On a travelling platform, the moving end of a cable drag chain has to be carried at the right height above the deck. The chain's end plate is 112 mm wide and 40 mm long, and its underside must lie 40 mm above the deck. It has two 5.5 mm holes, 96 mm apart on its middle line, and the deck has M5 threads straight below them. The chain pulls lengthwise with up to about 150 N, 59 mm above the deck, and reverses with every run. Ten are needed a year, for dry indoor use.

A bent bracket would do, but it would need two sets of screws and would spring each time the chain reverses. The height and the end plate's length are both 40 mm, so a piece of 40 mm square bar fills the space exactly. Sawn to 112 mm and drilled, it is finished, which suits ten a year.

Two 5.5 mm holes run right through, so the same long M5 screws hold chain, block and deck together. The pull of 150 N at 59 mm makes 8.9 N m. The holes are 20 mm from the edge that it tips over, so each screw takes about 220 N, little for an M5. The block weighs 1.4 kg, which does not matter on a platform. S235 is enough, since the steel is hardly stressed.

The part in build123d (millimetres):

```python
"""Chain pedestal. Holds the floor chain's moving end two bend radii over the lying run."""

from build123d import *

UP = (0, 0, 1)
SIDES = (-1, 1)


def grid(xs, ys, zs):
    return [(x, y, z) for x in xs for y in ys for z in zs]


def both(*sizes):
    return [side * size for size in sizes for side in SIDES]


CLEAR = {3: 3.4, 4: 4.5, 5: 5.5, 6: 6.6, 8: 9, 10: 11, 12: 13.5, 16: 17.5}
TRAVEL_BLOCK = dict(h=42, gap=6, w=90, body=58, flange=16, length=97.4, steel=70, along=52, across=72, m=10, deep=16)
HEAD_Z = 103
HEAD_T = 34
RAIL_Z = HEAD_Z + HEAD_T
FLOOR_CHAIN = dict(w=112, h=38, pitch=50, band=9, radius=125, links=10, bend_links=8)  # the radius, ten times its thickest cable
CHAIN_TAB = 40
CHAIN_Z = FLOOR_CHAIN["h"] / 2
CHAIN_TOP_Z = CHAIN_Z + 2 * FLOOR_CHAIN["radius"]
PLATFORM_T = 32
SEAT_STEP = 1
PLATFORM_Z = RAIL_Z + TRAVEL_BLOCK["h"] - SEAT_STEP
DECK_Z = PLATFORM_Z + PLATFORM_T


def facing(points, way):
    """A place at each point, with its z along way."""
    return [Plane(origin=point, z_dir=way).location for point in points]


def drill(points, way, d, depth):
    """Holes into a face that looks along way."""
    with Locations(*facing(points, way)):
        Cylinder(d / 2, depth, align=(Align.CENTER, Align.CENTER, Align.MAX), mode=Mode.SUBTRACT)


def slab(length, width, height, at=((0, 0, 0),), mode=Mode.ADD):
    """Boxes that stand on the points."""
    with Locations(*at):
        Box(length, width, height, align=(Align.CENTER, Align.CENTER, Align.MIN), mode=mode)


PEDESTAL_H = CHAIN_TOP_Z - CHAIN_Z - DECK_Z


def chain_tab_holes(chain):
    return grid(both(chain["w"] / 2 - 8), [-CHAIN_TAB / 2], [chain["h"] / 2])


with BuildPart() as pedestal:
    slab(FLOOR_CHAIN["w"], CHAIN_TAB, PEDESTAL_H, [(0, -CHAIN_TAB / 2, 0)])
    drill([(x, y, PEDESTAL_H) for x, y, _ in chain_tab_holes(FLOOR_CHAIN)], UP, CLEAR[5], PEDESTAL_H)

result = pedestal.part
```
